Springs in a damper must be driven, and also kept from falling out toward the flywheel. This plate does both, riveted to the hub. Seen from the flywheel, with heights from the spring axes and angles from one rivet:

- Hub flange face at 8.7 mm; twelve 6 mm rivets on a 76 mm circle. The plate must pass over a 55 mm boss and refuse the 57 mm boss at the hub's other end.
- A plastic thrust ring, 176.5 to 188 mm across, rubs on it at 7.7 mm.
- On radius 68: four springs 52 long, 31 across, at 90, 150, 270, 330°, touched at both ends at rest; inside each, one 21.2 across, met 4.5° later; two 35 long, 30 across, at 34.5 and 214.5°, met at 12.5° in drive and 3.5° on overrun.
- Twist 16° in drive, 6° on overrun; load 325 N m.
- The flywheel's recess is 210 mm across.
- 20,000 a year, dry, to 120 °C.

Holding the springs in decides the windows. At 7.7 mm from its axis a 31 mm spring is 26.9 mm wide. The long windows are 27.7 mm wide at their ends, corner reliefs apart, and 31.7 mm at the middle, where the outer edge arches. The spring sits down into them but cannot pass, as the ends are narrower than its 31 mm. The short windows are 28.8 mm wide, for springs of 30 mm.

The twist in drive sets the arch's height. The spring end that the plate leaves behind keeps its outer corner, at 7.7 mm height, 85.5 mm from the hub's axis; at 16° it lies under the middle of the arch. A flatter arch, with its middle at 84.6 mm, would foul it by 0.9 mm, so the middle stands at 86 mm and clears it by 0.5 mm. The least gap on the way, near the window's end, is 0.16 mm. At the height of its axis the same spring end reaches out to 87.5 mm, beyond the arch, which so still holds it in at full twist.

The long windows' ends flare by 5°, so at 16° the seats stand at 11° to each other. Notches at each end meet the inner springs 4.5° later. The short windows extend 8° beyond the spring's length each way from 30°, which gives the 12.5 and 3.5°.

The material is 4 mm 16MnCr5, blanked, given a 1 mm dish from the hub seat to the friction face, then pierced. It is carbonitrided against wear by the spring ends, and phosphated.

The 55.8 mm bore clears the smaller boss by 0.4 mm a side and stops the larger. The rim is 188 mm, as wide as the thrust ring.

CAD program (FreeCAD, mm):

```python
"""Back plate."""

from math import cos, hypot, radians, sin, sqrt, tan
import FreeCAD as App
import Part
from FreeCAD import Vector

HUB_L = 35
BACK_BOSS_D = 55  # so the back plate takes the hub one way up only
RIVETS = 12
RIVET_PCD = 76
RIVET_HOLE = 6
SPRING_R = 68
LONG_D = 31
SHORT_D = 30
LONG_L = 52
SHORT_L = 35
LONG_AT, SHORT_AT = (90, 150, 270, 330), (30, 210)
PLAY = 0.2
LIP_PLAY = 0.4
LONG_CROWN = 4.6  # lifts the arch's middle to 86, clear of the spring's outer corner at full twist
SIDE_D = 188
SIDE_T = 4
SIDE_Z = 7.7
SIDE_CORNER = 2
BACK_BORE = BACK_BOSS_D + 0.8
DISH_H, DISH_TOP_D, DISH_FOOT_D, DISH_BLEND = 1, 89, 99, 6
WINDOW_TAPER = 5
NOTCH_W, NOTCH_CORNER, INNER_LAG = 16.6, 1, 4.5  # the notches reach the inner springs after so many degrees
NOTCH_SWING = 2.3  # their inner walls lean away by this, as the waiting spring swings inward
SHORT_LAG = 8


def half_chord(d, z):
    """Half the width of a spring at the height z."""
    return sqrt((d / 2) ** 2 - z**2)


def line(a, b):
    return Part.LineSegment(Vector(*a), Vector(*b)).toShape()


def arc(a, b, c):
    return Part.Arc(Vector(*a), Vector(*b), Vector(*c)).toShape()


def prism(edges):
    return Part.Face(Part.Wire(edges)).extrude(Vector(0, 0, HUB_L))


def round_corners(shape, radius, chosen):
    """Fillet the upright edges whose centres are chosen."""
    edges = [e for e in shape.Edges if e.BoundBox.ZLength > HUB_L / 2 and chosen(e.CenterOfMass)]
    return shape.makeFillet(radius, edges)


def fan(half, lag, r_in, r_out):
    """The part of a ring that a bar, 2 x half wide, sweeps when it turns by lag degrees each way."""
    a = radians(lag)
    (x1, y1), (x2, y2) = [
        (x * cos(a) - half * sin(a), x * sin(a) + half * cos(a))
        for x in (sqrt(r**2 - half**2) for r in (r_in, r_out))
    ]
    return prism([
        arc((x1, -y1), (r_in, 0), (x1, y1)),
        line((x1, y1), (x2, y2)),
        arc((x2, y2), (r_out, 0), (x2, -y2)),
        line((x2, -y2), (x1, -y1)),
    ])


def seat_window(length, half, crown, play, relief, taper=0):
    """A window that fits a spring: an arched outer edge, ends that may flare outward, and a round relief in each corner."""
    x_in, x_out = SPRING_R - half - PLAY, SPRING_R + half + play
    end = length / 2 + (x_out - x_in) * tan(radians(taper))
    y_in, y_out = length / 2 - 2 * relief, end - 2 * relief
    window = prism([
        line((x_in, -y_in), (x_in, y_in)),
        arc((x_in, y_in), (x_in - relief, length / 2 - relief), (x_in, length / 2)),
        line((x_in, length / 2), (x_out, end)),
        arc((x_out, end), (x_out + relief, end - relief), (x_out, y_out)),
        arc((x_out, y_out), (x_out + crown * y_out / end, 0), (x_out, -y_out)),
        arc((x_out, -y_out), (x_out + relief, relief - end), (x_out, -end)),
        line((x_out, -end), (x_in, -length / 2)),
        arc((x_in, -length / 2), (x_in - relief, relief - length / 2), (x_in, -y_in)),
    ])
    return round_corners(window, relief, lambda c: any(abs(abs(c.y) - y) < 0.01 for y in (y_in, y_out)))


def notched(window):
    """A long window with a notch for the inner spring at each end."""
    x_in, x_out = SPRING_R - NOTCH_W / 2, SPRING_R + NOTCH_W / 2
    floor = [(x, (LONG_L / 2 + x * sin(radians(INNER_LAG))) / cos(radians(INNER_LAG))) for x in (x_in - NOTCH_SWING, x_out)]
    upper = [*floor[::-1], (x_in, LONG_L / 2)]
    points = upper + [(x, -y) for x, y in upper[::-1]]
    notches = prism([line(a, b) for a, b in zip(points, points[1:] + points[:1])])
    return round_corners(
        window.fuse(notches).removeSplitter(),
        NOTCH_CORNER,
        lambda c: floor[0][0] - 0.01 < c.x < x_out + 0.01,
    )


def sector(r_in, r_out, inner_corner, outer_corner):
    shape = fan(SHORT_L / 2, SHORT_LAG, r_in, r_out)
    shape = round_corners(shape, inner_corner, lambda c: c.x < r_in)
    return round_corners(shape, outer_corner, lambda c: c.x > r_in)


# These windows are narrower than the springs, the long ones at their ends, and keep them in. The long ones' ends flare, so that a spring's two seats stand less askew at full twist.
long = notched(seat_window(LONG_L, half_chord(LONG_D, SIDE_Z), LONG_CROWN, LIP_PLAY + PLAY, SIDE_CORNER, WINDOW_TAPER))
half = half_chord(SHORT_D, SIDE_Z)
short = sector(SPRING_R - half - PLAY, hypot(SPRING_R + half + NOTCH_CORNER, SHORT_L / 2), SIDE_CORNER, NOTCH_CORNER)

levels = [(0, DISH_H), (DISH_TOP_D / 2, DISH_H), (DISH_FOOT_D / 2, 0), (SIDE_D / 2, 0)]
outline = [(r, SIDE_Z + z) for r, z in levels] + [(r, SIDE_Z + SIDE_T + z) for r, z in levels[::-1]]
section = Part.Face(Part.makePolygon([Vector(r, 0, z) for r, z in [*outline, outline[0]]]))
plate = section.revolve(Vector(0, 0, 0), Vector(0, 0, 1), 360)
bends = [e for e in plate.Edges if isinstance(e.Curve, Part.Circle) and e.Curve.Radius < SIDE_D / 2 - 1]
plate = plate.makeFillet(DISH_BLEND, bends)

# Four long windows, two sectors for the short springs, bore and rivet holes.
for window, angles in ((long, LONG_AT), (short, SHORT_AT)):
    for angle in angles:
        plate = plate.cut(window.rotated(Vector(0, 0, 0), Vector(0, 0, 1), angle))
plate = plate.cut(Part.makeCylinder(BACK_BORE / 2, HUB_L))
for i in range(RIVETS):
    a = radians(360 / RIVETS * i)
    at = Vector(RIVET_PCD / 2 * cos(a), RIVET_PCD / 2 * sin(a), 0)
    plate = plate.cut(Part.makeCylinder(RIVET_HOLE / 2, HUB_L, at))

result = plate
Part.show(result)
```
